In our cotton candy head, a fan blows air up past a heated spinning cup. I want a wall that keeps part of that air close to the cup, so that it cools the coil below and lifts the threads.

Heights count from the top face of a flat steel disc, 166 mm across, that will carry the wall. Air comes through slots in the disc between radii of 55 and 75 mm. The coil is 98 mm across and 19 high. The cup above it is 100 mm across, from 21 to 41. Threads of sugar fly out level between 40.7 and 41 and must clear the wall. A fixed skirt of 238 mm inside diameter surrounds everything.

The cup runs at 220 °C. Sugar, mist and rinse water land on the wall. 200 a year.

The wall must stand outside the air slots, on the disc, and end under the threads. That gives a plain ring, 158 mm inside and 160 outside. It clears the slots by 4 mm, leaves 3 mm of disc outside for the weld, and keeps 29 mm of free width round the cup. It is 40 mm high and so ends 0.7 mm below the threads' path. A wall 1 mm higher would catch them.

Stainless steel 304 stands the heat, the sugar and the water without a coat. A strip 1 mm thick is cut by laser, rolled and welded at one seam; turning a ring this thin from solid would waste nearly all of the metal. A closed ring near an induction coil can pick up some heat. There are 30 mm of air between them, and how warm it gets is to be tested.

The part in CadQuery (millimetres):

```python
"""Air guide."""

import cadquery as cq

THIN = 1
HOOP_SEAM = 0.2
GUIDE_D = 160
GUIDE_H = 40

inside_d = GUIDE_D - 2 * THIN
height = GUIDE_H
t = THIN

hoop = cq.Workplane("XY").circle(inside_d / 2 + t).circle(inside_d / 2).extrude(height)
seam = cq.Workplane("XY").box(inside_d, HOOP_SEAM, height, centered=(False, True, False))

result = hoop.cut(seam)
```
